Please design the sheet for the core of a small brushless motor. Fifteen make a 3.0 mm stack, so we need 7.5 million a year.

The stack sits on a 6.4 mm tube with one keyway, 1.0 mm wide, whose floor is at radius 2.95 or less. The key must set the core's angle; the core passes 17.4 mN·m to the tube. Outside it, magnets turn with their inner faces at radius 7.7.

There are twelve teeth at 30°, one of them in line with the keyway. Each carries a peak flux of 5.5 µWb, which alternates at up to 2.7 kHz, and 24 turns of 0.2 mm wire, laid at 0.22 mm pitch by a flyer that enters from outside. Before winding, every slot face gets a 0.15 mm insulating coat.

Fifteen sheets in 3.0 mm makes each 0.2 mm thick. M270-35A, a 0.35 mm grade, stands here for the 0.2 mm grade NO20, which is the one to order, since eddy loss grows with the square of thickness. A progressive die punches pilots, the twelve slots in two stations, then the bore, and blanks the pole faces last.

The tooth stem is 1.0 mm wide: 5.5 µWb over 3 mm² is 1.83 T, slightly saturated, but a wider stem would take room from the wire. The ring behind the teeth is 0.73 mm wide and carries half that flux, at 1.26 T.

The shoes are 2.7 mm wide and 0.45 mm thick. They leave openings of about 1 mm before coating, enough for the flyer's wire. An outside diameter of 15 mm gives a 0.2 mm air gap.

The bore is 6.44 mm, which leaves 0.02 mm for adhesive. A key 0.9 mm wide reaches in to radius 3.06, clear of the keyway's floor.

The model, in CadQuery:

```python
"""Lamination."""

import cadquery as cq

STATOR_D, TEETH = 15, 12
SHEET_T = 0.2
YOKE_D, STEM_W = 7.9, 1.0
SHOE_W, SHOE_T, SHOE_CORNER_R, SLOT_CORNER_R = 2.7, 0.45, 0.1, 0.25
GLUE_LINE = 0.02  # round the stator seat
SEAT_D = 6.4  # stator seat
KEY_W, KEY_R, KEY_CORNER_R = 0.9, 3.06, 0.05  # in each sheet's bore; it sets the core's angle on the tube


def core_blank():
    """Yoke, stems and shoes without the bore."""
    shoe = (
        cq.Workplane("XY")
        .circle(STATOR_D / 2)
        .circle(STATOR_D / 2 - SHOE_T)
        .extrude(SHEET_T)
        .intersect(
            cq.Workplane("XY", origin=(-STATOR_D, 0, 0))
            .box(STATOR_D, SHOE_W, SHEET_T, centered=(False, True, False))
        )
        .edges("|Z")
        .fillet(SHOE_CORNER_R)
    )
    stem_l = (STATOR_D - SHOE_T) / 2
    stem = cq.Workplane("XY", origin=(-stem_l, 0, 0)).box(
        stem_l, STEM_W, SHEET_T, centered=(False, True, False)
    )
    tooth = (
        shoe.union(stem)
        .edges("|Z")
        .edges(cq.selectors.BoxSelector((-STATOR_D / 2, -STEM_W, 0), (-YOKE_D / 2, STEM_W, SHEET_T)))
        .fillet(SLOT_CORNER_R)
    )

    core = cq.Workplane("XY").circle(YOKE_D / 2).extrude(SHEET_T)
    for i in range(TEETH):
        core = core.union(tooth.rotate((0, 0, 0), (0, 0, 1), i * 360 / TEETH))
    return (
        core.edges("|Z")
        .edges(cq.selectors.BoxSelector((-YOKE_D / 2, -YOKE_D / 2, 0), (YOKE_D / 2, YOKE_D / 2, SHEET_T)))
        .fillet(SLOT_CORNER_R)
    )


def core_bore():
    key = cq.Workplane("XY", origin=(0, KEY_R, 0)).box(
        KEY_W, SEAT_D, SHEET_T, centered=(True, False, False)
    )
    return (
        cq.Workplane("XY")
        .circle(SEAT_D / 2 + GLUE_LINE)
        .extrude(SHEET_T)
        .cut(key)
        .edges("|Z")
        .edges(cq.selectors.BoxSelector((-KEY_W, KEY_R / 2, 0), (KEY_W, SEAT_D, SHEET_T)))
        .fillet(KEY_CORNER_R)
    )


result = core_blank().cut(core_bore())
```
